A scooter's bar slides over its steerer and must be locked there. Heights run from the foot of the bar's tube.

- Bar tube: 35 mm outside, bored 28.6 mm. At the rear it has a 3 mm slit, ending in a 5 mm round hole centred at +28.
- Steerer: 28.55 mm, reaching +58 inside the tube.
- The hole weakens the tube in bending, so the clamp must cover it.
- A dust cap lies directly under the tube's foot; stay at least 1 mm above it.
- The joint must hold 40 N m of twist, and release for adjustment with a common hex key.
- Used outdoors, with knocks from falls.
- Quantity: 10,000 a year.

Apart from its scalloped lugs, the collar has the same outline all along its height, so it is sawn from an extruded 6061-T6 profile, then bored, tapped, slit and anodised black.

It is 31 mm tall. Set 2 mm above the tube's foot, it covers the round hole with 2.5 mm to spare. Two M6 screws, 19 mm apart, pull the 2 mm gap together. At 8 N m each gives about 8 / (0.2 x 0.006) = 6.7 kN. With friction of 0.1, the pair can hold 2π x 0.1 x 13,300 x 0.0143 = 119 N m, less what it takes to close collar and tube. That leaves a good margin over 40 N m, to be proved by test.

The ring is 3 mm thick. Beside the screw seats 2.5 mm remains: at most 13,300 / (31 x 2.5) = 172 MPa of plain tension, with any bending on top. The threaded lug gives each screw about 12 mm of thread, and a scallop removes metal between the screws.

The model, in CadQuery:

```python
"""Clamp. Z runs up from its lower face, 2 mm above the foot of the bar's tube; -X is the rear."""

from math import acos, asin, atan2, cos, degrees, dist, radians, sin
import cadquery as cq

clamp_h = 31
clamp_r = 20.5
clamp_bore = 35.05
clamp_pad = 1
clamp_pad_angle = 45
lug_x, lug_r, lug_y, clamp_gap, scallop_r = -22, 6, 11, 2, 12
clamp_screw_pitch = 19
spot_d = 10.5
clear_m6 = 6.6
clamp_screws_z = [(clamp_h + s * clamp_screw_pitch) / 2 for s in (-1, 1)]


def polar(r, angle, at=(0, 0)):
    return at[0] + r * cos(radians(angle)), at[1] + r * sin(radians(angle))


def tangent_from(point, centre, r, side):
    """Where a line from a point touches a circle, anticlockwise (1) or clockwise (-1) of it."""
    return polar(r, degrees(atan2(point[1] - centre[1], point[0] - centre[0]) + side * acos(r / dist(point, centre))), centre)


def clamp_section(bore, stock=0):
    """The extruded profile: the ring's flanks run straight out to the lugs."""
    corner = (lug_x - lug_r, lug_y)
    touch = tangent_from(corner, (0, 0), clamp_r, -1)
    pad_r = clamp_r + clamp_pad
    return (
        cq.Workplane("XY")
        .moveTo(corner[0] - stock, -lug_y)
        .lineTo(corner[0], -lug_y)
        .lineTo(touch[0], -touch[1])
        .threePointArc((0, -clamp_r), polar(clamp_r, -clamp_pad_angle))
        .lineTo(*polar(pad_r, -clamp_pad_angle))
        .threePointArc((pad_r, 0), polar(pad_r, clamp_pad_angle))
        .lineTo(*polar(clamp_r, clamp_pad_angle))
        .threePointArc((0, clamp_r), touch)
        .lineTo(*corner)
        .lineTo(corner[0] - stock, lug_y)
        .close()
        .moveTo(0, 0)
        .circle(bore / 2)
    )


def lug_outline():
    """Seen from the side: a lobe round each screw, and a scallop between them."""
    low, high = ((lug_x, z) for z in clamp_screws_z)
    meet = degrees(asin(clamp_screw_pitch / 2 / (lug_r + scallop_r)))
    scallop_x = lug_x - (lug_r + scallop_r) * cos(radians(meet)) + scallop_r
    return (
        cq.Workplane("XZ")
        .moveTo(lug_x, 0)
        .threePointArc(polar(lug_r, 180, low), polar(lug_r, 180 - meet, low))
        .threePointArc((scallop_x, clamp_h / 2), polar(lug_r, 180 + meet, high))
        .threePointArc(polar(lug_r, 180, high), (lug_x, clamp_h))
        .lineTo(2 * clamp_r, clamp_h)
        .lineTo(2 * clamp_r, 0)
        .close()
    )


clamp = (
    clamp_section(clamp_bore, 1)
    .extrude(clamp_h)
    .intersect(lug_outline().extrude(clamp_r + 1, both=True))
    .cut(
        cq.Workplane("XY")
        .box(2 * clamp_r, clamp_gap, clamp_h, centered=(False, True, False))
        .translate((-2 * clamp_r, 0, 0))
    )
)
for y, d in ((-lug_y, spot_d), (0, clear_m6), (clamp_r, 6)):  # head seats, clearance, M6 threads
    clamp = clamp.cut(
        cq.Workplane("XZ", origin=(0, y, 0))
        .pushPoints([(lug_x, z) for z in clamp_screws_z])
        .circle(d / 2)
        .extrude(2 * clamp_r)
    )

result = clamp
```
